This is the left wall of a hospital cart's equipment cabinet; 400 a year are needed. Measured from the point on the floor midway between the cabinet's side walls and 74 mm in front of their rear faces (y rearward, z up), it stands on a casting at z 196 (M6 at x −203, y −130 and 30). Outside it, at x −220, a post takes M5 screws at y −205 (z 260.5, 370.5, 800.5, 910.5) and y −185 (z 370.5, 800.5), and a rail, 2 mm farther out behind a shim, at z 991 (y −214, −192). Four trays, tops at z 224, 430, 645 and 1,020, hang on 5 mm pins 16 lower (y −170, −20), with M5 screws 14 lower (y −140, 15). A drawer slide needs M4 at z 880 (y −144, −64, 21). Covers fasten with M4: behind, on y 74, at x −205 (z 250, 490, 730, 970); outside, at y 57 (z 280, 640, 980). It carries 300 N and should be light.

A flat wall with many holes and two faces at right angles is a job for laser and brake. I use 2 mm DC01, zinc plated. One flange, 28 mm wide, turns in at the foot to lie on the casting. Another turns in at the back to take the rear cover, and the two stiffen the sheet.

The tray pins are pressed into 5 mm holes and set the trays' position, so the M5 holes can be 6 mm and take up the error of posts and rail. M4 in 2 mm sheet would have under three threads, so the cover screws get clinch nuts in 5.4 mm holes. These and the pin holes are drilled after folding.

Between the trays the wall carries little. Four windows, 190 mm wide with 15 mm corners, take out about 1.7 kg and leave a band of metal at each row of pins and at the slide.

The part in build123d (millimetres):

```python
"""Left chassis side."""

from math import acos, sin, tan
from build123d import *

BACK = 74
STEEL = 2
ALLOY = 1.5
CLEAR = {2.5: 2.9, 3: 3.4, 4: 4.5, 5: 5.5, 6: 6.6, 8: 9}
CLINCH = {3: (4.2, 6.3, 1.5), 4: (5.4, 7.9, 2), 5: (6.4, 8.7, 2)}  # self-clinching nuts: hole, body, height
BASE_TOP = 196
POST_IN = 220
POST_TOP = 975
POST_MID = (BASE_TOP + POST_TOP) / 2
POST_HOLES = [(y, s * z) for y, z in ((-205, 325), (-205, 215), (-185, 215)) for s in (-1, 1)]
RAIL_HOLES = [(y, POST_TOP + 16) for y in (-214, -192)]
CHASSIS_FRONT = -223
CHASSIS_TOP = 1020
CHASSIS_IN = POST_IN - STEEL
SHELF_Z = (224, 430, 645)
SHELF_LIP = 22
SHELF_PIN = 5
SHELF_PINS = [(y, -16) for y in (-170, -20)]
SLIDE_Z = 880
SLIDE_FRONT = -229
DOWN = (Align.CENTER, Align.CENTER, Align.MAX)
X, Y, Z = Vector(1, 0, 0), Vector(0, 1, 0), Vector(0, 0, 1)
SIDES = (-1, 1)


def path(points, close=False):
    """Lines through points (x, y), with a tangent arc at each (x, y, radius)."""
    spots, corners = [Vector(*p[:2]) for p in points], []
    for k, p in enumerate(points):
        if len(p) < 3 or not p[2]:
            corners.append([spots[k]])
            continue
        a, b = (spots[k - 1] - spots[k]).normalized(), (spots[(k + 1) % len(spots)] - spots[k]).normalized()
        half = acos(a.dot(b)) / 2
        corners.append([spots[k] + a * (p[2] / tan(half)), spots[k] + (a + b).normalized() * (p[2] / sin(half) - p[2]), spots[k] + b * (p[2] / tan(half))])
    edges = []
    for here, there in zip(corners, corners[1:] + corners[:close]):
        if len(here) == 3:
            edges.append(Edge.make_three_point_arc(*here))
        if (there[0] - here[-1]).length > 1e-5:
            edges.append(Edge.make_line(here[-1], there[0]))
    return Wire(edges)


def outline(points, inset=0):
    rim = path(points, close=True)
    face = Face(rim.offset_2d(-inset, Kind.INTERSECTION if inset > 0 else Kind.ARC) if inset else rim)
    return face if face.normal_at().Z > 0 else -face


def oblong(x0, x1, y0, y1, r=0):
    return [(x0, y0, r), (x1, y0, r), (x1, y1, r), (x0, y1, r)]


def folded(line, t):
    """The section of sheet t thick along a middle line, bent at an inner radius of t."""
    spots = [Vector(*p) for p in line]
    ways = [(b - a).normalized() for a, b in zip(spots, spots[1:])]
    skins = []
    for side in SIDES:
        skin = []
        for k, p in enumerate(spots):
            a, b = ways[max(k - 1, 0)], ways[min(k, len(ways) - 1)]
            q = p + Z.cross(a + b) * (side * t / 2 / (1 + a.dot(b)))
            skin.append((q.X, q.Y, 0 if k in (0, len(ways)) else t if a.cross(b).Z * side > 0 else 2 * t))
        skins += skin[::side]
    return skins


def across(axis, at):
    """The sketch plane square to an axis. Its coordinates are y, z for X; x, z for Y; x, y for Z."""
    return Plane.YZ.offset(at) if axis == X else Plane.XZ.offset(-at) if axis == Y else Plane.XY.offset(at)


def prism(shape, axis, start, end, mode=Mode.ADD, draft=0):
    """Extrudes an outline or a sketch along an axis; with draft it narrows from start to end."""
    with BuildSketch(across(axis, start)) as flat:
        add(outline(shape) if isinstance(shape, list) else shape)
    way = axis * (1 if end > start else -1)
    if not draft:
        return extrude(flat.sketch, amount=abs(end - start), dir=way, mode=mode)
    solid = Solid.extrude(flat.sketch.face(), way * abs(end - start))
    walls = [f for f in solid.faces() if abs(f.normal_at().dot(way)) < 0.5]
    return add(solid.draft(walls, Plane(axis * start, z_dir=way), draft), mode=mode)


def facing(point, way):
    """The seat of a screw or the mouth of a hole; way points out of the work."""
    return Location(Plane(Vector(point), z_dir=way))


def bore(places, d, depth):
    with Locations(*places):
        Cylinder(d / 2, depth, align=DOWN, mode=Mode.SUBTRACT)


def mirrored(part, side):
    return part if side > 0 else mirror(part, Plane.YZ)


def pair(x, spots, way):
    """Seats on the left and then the right wall at (y, z); way is 1 for heads that face outward."""
    return [facing((s * x, y, z), X * (s * way)) for s in SIDES for y, z in spots]


def right(places):
    return places[len(places) // 2:]


def on_back(spots, y=BACK + STEEL):
    return [facing((x, y, z), Y) for x, z in spots]


FLOOR_SCREWS = [facing((s * 203, y, BASE_TOP + STEEL), Z) for s in SIDES for y in (-130, 30)]
SIDE_SCREWS = pair(CHASSIS_IN, [(y, POST_MID + z) for y, z in POST_HOLES], -1)
RAIL_SCREWS = pair(CHASSIS_IN, RAIL_HOLES, -1)
SHELF_HOLES = [(y, -14) for y in (-140, 15)]
SHELF_SCREWS = pair(POST_IN, [(y, z + down) for z in (*SHELF_Z, CHASSIS_TOP) for y, down in SHELF_HOLES], 1)
PIN_SEATS = pair(POST_IN, [(y, z + down) for z in (*SHELF_Z, CHASSIS_TOP) for y, down in SHELF_PINS], 1)
SLIDE_HOLES = (85, 165, 250)  # back from the slide's front
SLIDE_SCREWS = pair(POST_IN, [(SLIDE_FRONT + y, SLIDE_Z) for y in SLIDE_HOLES], 1)
COVER_SCREWS = pair(POST_IN + ALLOY, [(57, z) for z in (280, 640, 980)], 1)
REAR_SCREWS = on_back([(s * 205, z) for s in SIDES for z in (250, 490, 730, 970)])
side = -1

mid, flange = POST_IN - STEEL / 2, 192
with BuildPart() as sheet:
    prism(oblong(CHASSIS_FRONT, BACK - 2 * STEEL, BASE_TOP + 2 * STEEL, CHASSIS_TOP), X, CHASSIS_IN, POST_IN)
    prism(folded([(mid, 240), (mid, BASE_TOP + STEEL / 2), (flange, BASE_TOP + STEEL / 2)], STEEL), Y, CHASSIS_FRONT, BACK - 2 * STEEL)
    prism(folded([(mid, 0), (mid, BACK - STEEL / 2), (flange, BACK - STEEL / 2)], STEEL), Z, BASE_TOP + 2 * STEEL, CHASSIS_TOP)
    for low, high in zip((*SHELF_Z, SLIDE_Z + 10), (*SHELF_Z[1:], SLIDE_Z, CHASSIS_TOP)):
        prism(oblong(-155, 35, low + 16, high - SHELF_LIP - 14, 15), X, CHASSIS_IN, POST_IN, Mode.SUBTRACT)
    bore(right(SIDE_SCREWS) + right(RAIL_SCREWS) + right(SHELF_SCREWS), CLEAR[5] + 0.5, STEEL)
    bore(right(SLIDE_SCREWS), CLEAR[4], STEEL)
    bore(right(PIN_SEATS), SHELF_PIN, STEEL)
    bore(right(FLOOR_SCREWS), CLEAR[6] + 0.4, STEEL)
    bore(right(COVER_SCREWS) + right(REAR_SCREWS), CLINCH[4][0], 2 * STEEL)

result = mirrored(sheet.part, side)
```
